The bed is the base of a 1325 mm linear rail that carries a robot arm. Heights are from the table, x from the centre line, y from the motor end.
- Two guides, 20 wide, y 120 to 1280, at x ±52, underside at 18; M5 screws every 60 from y 130.
- Two bearing blocks, 124 wide, underside at 14.5: y 0 to 110 and 1285 to 1325. M6 at x ±51, y 21, 94, 1293, 1316.
- End plates: M4 at x ±80.5, height 47, and x ±20, height 10.
- One side carries a chain tray (M4, height 24.5, y 560, 800, 1040, 1280), an earth screw (M4, y 40, same height) and three switches (M3 pairs 12 apart, height 50, centred on y 170, 243, 1225).
- The carriage passes over the sides at height 57; between them it is 149 wide and reaches down to 22.6, and its middle, 62 wide, down to 19.
- The table's M6 screws come from below, at any spacing along y.
- Loads: 305 N m overturning, 820 in an emergency stop; 4.7 kN along the rail on a block.
- Workshop air; 300 a year.

The section is constant and slots must run the full length, so I extrude it in 6063-T6 and mill only what must be true. It is 170 wide and 55 high, which leaves 2 mm under the carriage.

Ledges at height 21 are milled down to 18 for the guides, in seats 20.1 wide. The block seats go down to 14.5 and are 124.2 wide: the 0.2 mm of side play lets the blocks be lined up on the ball nut. All seats are milled in one set-up, so guides and screw share one reference.

Two slots in the underside, 6.6 at the mouth and 11 inside, take M6 square nuts anywhere along the bed. The 9 mm side walls stiffen the section and hold the threads for switches and tray. A narrow slot runs along each side. The middle of the underside is raised 4 mm, so the bed rests on its two outer strips.

The model, in FreeCAD:

```python
"""Bed. Here y = 0 lies 550 from the motor end; x and heights are as in the brief."""

import math

import FreeCAD as App
import Part
from FreeCAD import Vector

PITCH = {2.5: 0.45, 3: 0.5, 4: 0.7, 5: 0.8, 6: 1, 8: 1.25, 10: 1.5}  # ISO 261 coarse

BED_W, BED_H, BED_Y = 170, 55, (-550, 775)
BED_WALL, BED_FLOOR, BED_LEDGE, BED_TROUGH = 9, (4, 16), 21, 76
SIDE_SLOT_Z, SIDE_SLOT, SIDE_LINE_Z = 10, (4.4, 2, 7.6, 5), 30  # T-slot: mouth, lip, width, depth
BASE_SLOT_X = 68
BASE_SLOT = (6.6, 3, 11, 6)
END_SCREWS = [(-80.5, 47), (80.5, 47), (-20, 10), (20, 10)]
GUIDE_X, GUIDE_Z, GUIDE_Y, GUIDE_PITCH = 52, 18, (-430, 730), 60
GUIDE = (20, 17.5)
BLOCK_W, DRIVE_BLOCK_Y, IDLE_BLOCK_Y = 124, (BED_Y[0], -440), (735, BED_Y[1])
BLOCK_Z, BLOCK_PLAY = BED_FLOOR[1] - 1.5, 0.2  # both blocks stand in seats that are milled with those of the guides, and are lined up on the nut
BLOCK_SCREW_X = 51
DRIVE_SCREWS_Y = (-529, -456)
IDLE_SCREWS_Y = (743, 766)
TRAY_SCREWS_Y = (10, 250, 490, 730)
TRAY_SCREW_Z = 24.5
SWITCH_Z = 50
SWITCHES_Y = (-380, -307, 675)
EARTH_SPOT = (-510, TRAY_SCREW_Z)


def both_sides(x, ys, z):
    return [Vector(side * x, y, z) for side in (-1, 1) for y in ys]


def drill(shape, spots, way, d, depth):
    """Like holes that enter at the spots and run along way."""
    return shape.cut([Part.makeCylinder(d / 2, depth, spot, way) for spot in spots])


def tapped(shape, spots, way, d, grip):
    """Blind threads for screws that enter by grip."""
    pitch = PITCH[d]
    depth = round(grip + 1.5 * pitch + 0.1, 1)
    core = round(d - pitch + 0.01, 1)
    run_out = 1.6 * pitch
    shape = drill(shape, spots, way, d, depth)
    return drill(shape, spots, way, core, depth + run_out)


def outline(corners):
    """A face in the XZ plane. A third number rounds a corner."""
    points = [Vector(c[0], 0, c[1]) for c in corners]
    path = []
    for i, corner in enumerate(corners):
        point = points[i]
        if len(corner) < 3:
            path.append((point, None, point))
            continue
        radius = corner[2]
        back = (points[i - 1] - point).normalize()
        ahead = (points[(i + 1) % len(points)] - point).normalize()
        half = back.getAngle(ahead) / 2
        reach = radius / math.tan(half)
        middle = point + (back + ahead).normalize() * (radius / math.sin(half) - radius)
        path.append((point + back * reach, middle, point + ahead * reach))

    edges = []
    for previous, (start, middle, end) in zip(path[-1:] + path[:-1], path):
        edges.append(Part.LineSegment(previous[2], start).toShape())
        if middle is not None:
            edges.append(Part.Arc(start, middle, end).toShape())
    return Part.Face(Part.Wire(edges))


def symmetric(half):
    return half + [(-c[0], *c[1:]) for c in reversed(half)]


def t_slot(size):
    mouth, lip, width, depth = size
    return [(-mouth / 2, 0), (-mouth / 2, lip), (-width / 2, lip), (-width / 2, lip + depth),
            (width / 2, lip + depth), (width / 2, lip), (mouth / 2, lip), (mouth / 2, 0)]


def bed_section():
    side, trough = BED_W / 2, BED_TROUGH / 2
    return outline(symmetric([
        (trough, BED_FLOOR[0], 2), (trough + 4, 0, 2),
        *[(BASE_SLOT_X + u, v, 0.4) for u, v in t_slot(BASE_SLOT)], (side, 0, 1),
        *[(side - v, SIDE_SLOT_Z + u, 0.4) for u, v in t_slot(SIDE_SLOT)],
        (side, SIDE_LINE_Z - 1), (side - 1, SIDE_LINE_Z), (side, SIDE_LINE_Z + 1),
        (side, BED_H, 1), (side - BED_WALL, BED_H, 1), (side - BED_WALL, BED_LEDGE, 1),
        (trough, BED_LEDGE, 1), (trough, BED_FLOOR[1], 0.5)]))


def guide_screws_y():
    return list(range(GUIDE_Y[0] + 10, GUIDE_Y[1], GUIDE_PITCH))


GUIDE_SEAT = (GUIDE[0] + 0.1, GUIDE_Y[1] - GUIDE_Y[0] + 20, 8.5)  # width, length, corner
BLOCK_SEATS = [(y0 - 10, y1 + 10) for y0, y1 in (DRIVE_BLOCK_Y, IDLE_BLOCK_Y)]


def seat(x, y, z, width, length, corner):
    """A pocket centred on x and y, from z up to the ledge."""
    box = Part.makeBox(width, length, BED_LEDGE - z, Vector(x - width / 2, y - length / 2, z))
    return box.makeFillet(corner, [e for e in box.Edges if e.BoundBox.ZLength > 1])


bed = bed_section().extrude(Vector(0, BED_Y[1] - BED_Y[0], 0))
bed.translate(Vector(0, BED_Y[0], 0))

bed = bed.cut([seat(x, sum(GUIDE_Y) / 2, GUIDE_Z, *GUIDE_SEAT) for x in (-GUIDE_X, GUIDE_X)])
bed = bed.cut([seat(0, (y0 + y1) / 2, BLOCK_Z, BLOCK_W + BLOCK_PLAY, y1 - y0, GUIDE_SEAT[2])
               for y0, y1 in BLOCK_SEATS])

down, inward = Vector(0, 0, -1), Vector(-1, 0, 0)
bed = tapped(bed, both_sides(GUIDE_X, guide_screws_y(), GUIDE_Z), down, 5, 11)
bed = drill(bed, both_sides(BLOCK_SCREW_X, DRIVE_SCREWS_Y + IDLE_SCREWS_Y, BLOCK_Z), down, 6, BLOCK_Z)
bed = tapped(bed, [Vector(x, BED_Y[0], z) for x, z in END_SCREWS], Vector(0, 1, 0), 4, 10.5)
bed = tapped(bed, [Vector(x, BED_Y[1], z) for x, z in END_SCREWS], Vector(0, -1, 0), 4, 10.5)
bed = drill(bed, [Vector(BED_W / 2, y + dy, SWITCH_Z) for y in SWITCHES_Y for dy in (-6, 6)], inward, 3, BED_WALL)
side_spots = [(y, TRAY_SCREW_Z) for y in TRAY_SCREWS_Y] + [EARTH_SPOT]
bed = drill(bed, [Vector(BED_W / 2, y, z) for y, z in side_spots], inward, 4, BED_WALL)

result = bed.removeSplitter()
Part.show(result)
```
